Cards of 57 x 87 x 0.4 mm turn end over end inside a toy. This part leads them round the back of the bend, between sides, and out at the front. Positions are (rearward, up) in mm from the bend's centre O.

- Body seats touch its outline at (-11.5, 61.9), (61.2, 0), (-10.7, -96.2), (17.4, 16.8) and (-3.5, -42.6).
- The neck is 65.4 mm wide inside.
- The tray's rim passes at (-25, -111.4); cards must drop over it.
- An inner guide of 28 mm radius, centred at (3, -3), fits from the front. Its two lugs, 7 mm high, bear at (30.6, -3) and take 2.6 x 8 mm screws 33.6 mm either side of the middle. Its ends, at (-18.8, 47.5) and (-24.4, -66.9), widen to tabs 64.2 mm across and 1.2 mm thick, 6 mm long at the top and 13 mm at the foot, which the side walls must hold.
- A separate roof closes the top down to 16 degrees above O's level.
- A finger may push the front end up or down with 45 N.
- 30,000 a year, used dry.

Any joint across the card's way could catch it, so the back of the bend, the ramp and both side walls are one scoop in injection-moulded ABS. It is drawn from front to rear, and the 0.5 degree draft narrows the channel from 62 to 60.6 mm, still 3.6 mm wider than the card.

The back has a 60 mm radius and runs into a 44 degree ramp, 94.5 mm long, so a whole card lies straight before it leaves. Walls and plate are 1.2 mm. Over the last 40 mm the ramp thickens evenly to 2.4 mm at the lip, for the finger's 45 N, and is smooth there. Above that, the card slides on two runners 0.7 mm high and 32 mm apart.

Notches in the walls open toward the front and flare, which leads the inner guide's lugs in. Behind them stand 5.5 mm bosses with 2.05 mm pilots, 7 mm deep.

CAD program (CadQuery, mm):

```python
"""Exit ramp. The back of the bend, the ramp and both side walls in one, so that no joint or pocket lies in the card's way.

Drawn in side view: X rearward, Y up, Z across the chute from its middle. The bend's centre O is at CHUTE_AT, not at the origin.
"""

import math
import cadquery as cq

THIN_WALL = 1.6
RIB_DRAFT = 0.5
ROOT_R = 0.45
PLAY = 0.1
SIDE = 39.5
HEIGHT = 252
FLANGE_T = 1.5
FLANGE_X = 6.2
CHUTE_AT, CHUTE_R, RAMP_SLOPE = (27.5, 149.6), 60, 44
GUIDE_T = 1.2
SIDE_LAP = 3.5
LAP_TOP, LAP_END = 22, 16  # between these angles the separate roof lies on the exit ramp like a shingle, well above where the card strikes
CHUTE = (CHUTE_AT, CHUTE_R, 87, RAMP_SLOPE - 90, 22.7, 94.5)
EXIT_RAMP = (CHUTE_AT, CHUTE_R, LAP_TOP, CHUTE[3], 0, CHUTE[5])
INNER_GUIDE = ((30.5, 146.6), 28, 54, -47, 47.3, 63.6)
CHUTE_FRONT = FLANGE_X + FLANGE_T + 2 * PLAY  # where its side walls begin
CHUTE_SIDE = 31  # the side walls are 62 apart at their front, and by their draft 60.6 at the back
RUNNER_H, RUNNER_W, RUNNER_GAP = 0.7, 1.6, 32
APRON_L, APRON_T = 40, 2.4  # the smooth end of the exit ramp, which a finger reaches; it thickens evenly to its lip
TOP_TAB = 6
FOOT_TAB = 13
LUG_W = 7
LUG_SCREW = 33.6
NOTCH_DEPTH, NOTCH_FLARE = 5, 5  # for the inner guide's lugs, in the side walls
PILOT_D = 2.05
PILOT_L = 7
BOSS_D = 5.5


def polar(radius, angle, centre=(0, 0)):
    a = math.radians(angle)
    return centre[0] + radius * math.cos(a), centre[1] + radius * math.sin(a)


def slope(angle):
    return math.tan(math.radians(angle))


LUG_AT = polar(INNER_GUIDE[1] - 0.4, 0, INNER_GUIDE[0])  # where the inner guide's lugs meet their bosses


def along_chute(guide, rise=0, short=0):
    """Start, arc start, arc middle, arc end and end of a guide's line, rise further from its centre."""
    centre, radius, angle_in, angle_out, before, after = guide
    first, middle, last = (polar(radius + rise, a, centre) for a in (angle_in, (angle_in + angle_out) / 2, angle_out))
    return polar(before, angle_in + 90, first), first, middle, last, polar(after - short, angle_out - 90, last)


def chute_side(x):
    """Half the chute's width over its side walls, at the depth x."""
    return CHUTE_SIDE + GUIDE_T - (x - CHUTE_FRONT) * slope(RIB_DRAFT)


def apron_back(short):
    """The underside of the exit ramp, short of its lip."""
    return along_chute(EXIT_RAMP, APRON_T - (APRON_T - GUIDE_T) * short / APRON_L, short)[-1]


def prism(points):
    """A polygon in side view, drawn across the whole width."""
    return cq.Workplane("XY").polyline(points).close().extrude(SIDE, both=True)


def inside_guide(guide, rise=0):
    """All that lies in front of a guide's line."""
    line = along_chute(guide, rise)
    start, end = polar(10, guide[2] + 90, line[0]), polar(10, guide[3] - 90, line[4])
    return (
        cq.Workplane("XY")
        .moveTo(*line[1])
        .threePointArc(line[2], line[3])
        .lineTo(*end)
        .lineTo(-20, end[1])
        .lineTo(-20, start[1])
        .lineTo(*start)
        .close()
        .extrude(SIDE, both=True)
    )


def guide_plate(guide, back, thicker=()):
    """A guide's plate; back is its thickness, outward from the guide's centre. thicker: the last points of its back, if that isn't parallel."""
    face, rear = along_chute(guide), along_chute(guide, back)
    outline = (
        cq.Workplane("XY")
        .moveTo(*face[1])
        .lineTo(*face[0])
        .lineTo(*rear[0])
        .lineTo(*rear[1])
        .threePointArc(rear[2], rear[3])
    )
    if guide[5]:
        for point in (*(thicker or rear[4:]), face[4]):
            outline = outline.lineTo(*point)
    return outline.lineTo(*face[3]).threePointArc(face[2], face[1]).close().extrude(SIDE, both=True)


def across_chute(body, inset):
    """The body, cut to the chute's width, inset from the outside of its side walls, whose draft it takes."""
    front, back = chute_side(-SIDE) - inset, chute_side(HEIGHT) - inset
    width = (
        cq.Workplane("XZ")
        .polyline([(-SIDE, -front), (HEIGHT, -back), (HEIGHT, back), (-SIDE, front)])
        .close()
        .extrude(-HEIGHT)
    )
    return body.intersect(width)


def runner():
    """A narrow rib on which the card slides, in the middle of the chute."""
    angle = LAP_END - 0.5
    _, first, middle, last, end = along_chute((CHUTE_AT, CHUTE_R, angle, *EXIT_RAMP[3:]), short=APRON_L)
    path = cq.Workplane("XY").moveTo(*first).threePointArc(middle, last).lineTo(*end).wire()
    section = (
        cq.Sketch()
        .polygon([
            (-RUNNER_W / 2, 0),
            (-RUNNER_W / 4, -RUNNER_H),
            (RUNNER_W / 4, -RUNNER_H),
            (RUNNER_W / 2, 0),
            (0, GUIDE_T / 2),
            (-RUNNER_W / 2, 0),
        ])
        .vertices("<Y")
        .fillet(ROOT_R)
    )
    plane = cq.Plane(origin=(*first, 0), xDir=(0, 0, 1), normal=(*polar(1, angle + 90), 0))
    return cq.Workplane(plane).placeSketch(section).sweep(path)


def guide_tabs():
    """Each end of the inner guide is wider, and lies in notches of the side walls: its tip, the way inward from there, and its length."""
    line = along_chute(INNER_GUIDE)
    return [(line[0], INNER_GUIDE[2] - 90, TOP_TAB), (line[4], INNER_GUIDE[3] + 90, FOOT_TAB)]


def tab_corners(tip, angle, length, play):
    """Round a tab in side view: its face from the tip inward, then its back."""
    back = angle + math.copysign(90, angle)
    return [
        polar(deep, back, polar(along, angle, tip))
        for along, deep in ((-play, -play), (length + play, -play), (length + play, GUIDE_T + play))
    ]


# The scoop. The notches for the inner guide open toward the front
scoop = (
    inside_guide(CHUTE)
    .cut(inside_guide(INNER_GUIDE, -SIDE_LAP))
    .cut(
        cq.Workplane("XY")
        .box(SIDE + CHUTE_FRONT, HEIGHT, 2 * SIDE, centered=(False, False, True))
        .translate((-SIDE, 0, 0))
    )
)

lug_x, lug_y = LUG_AT
narrow = LUG_W / 2 + PLAY
wide = narrow + NOTCH_DEPTH * slope(NOTCH_FLARE)  # flared, which leads the lugs in
scoop = scoop.cut(prism([
    (lug_x, lug_y - narrow),
    (lug_x, lug_y + narrow),
    (lug_x - NOTCH_DEPTH, lug_y + wide),
    (lug_x - NOTCH_DEPTH, lug_y - wide),
]))

for tip, angle, length in guide_tabs():
    corners = tab_corners(tip, angle, length, PLAY)
    scoop = scoop.cut(prism([
        polar(-5, angle, corners[0]),
        *corners[1:],
        polar(2 * length, 180 - math.copysign(5, angle), corners[2]),
    ]))

scoop = scoop.union(guide_plate(CHUTE, GUIDE_T, (apron_back(APRON_L), apron_back(0))))

# The scoop's hollow; it is open at the top, down to the lap
hollow = inside_guide(CHUTE).union(guide_plate((CHUTE_AT, CHUTE_R, CHUTE[2], LAP_TOP, SIDE, 0), 2 * GUIDE_T))

ramp = across_chute(scoop, 0).cut(across_chute(hollow, GUIDE_T))

rib = runner()
for z in (-RUNNER_GAP / 2, RUNNER_GAP / 2):
    ramp = ramp.union(rib.translate((0, 0, z)))

# Bosses for the inner guide's screws
screws = [(0, -LUG_SCREW), (0, LUG_SCREW)]
bosses = (
    cq.Workplane("YZ", origin=(lug_x, lug_y, 0))
    .pushPoints(screws)
    .circle(BOSS_D / 2)
    .extrude(PILOT_L + THIN_WALL, taper=RIB_DRAFT)
)
pilots = (
    cq.Workplane("YZ", origin=(lug_x, lug_y, 0))
    .pushPoints(screws)
    .circle(PILOT_D / 2)
    .extrude(PILOT_L)
)

result = ramp.union(bosses).cut(pilots)
```
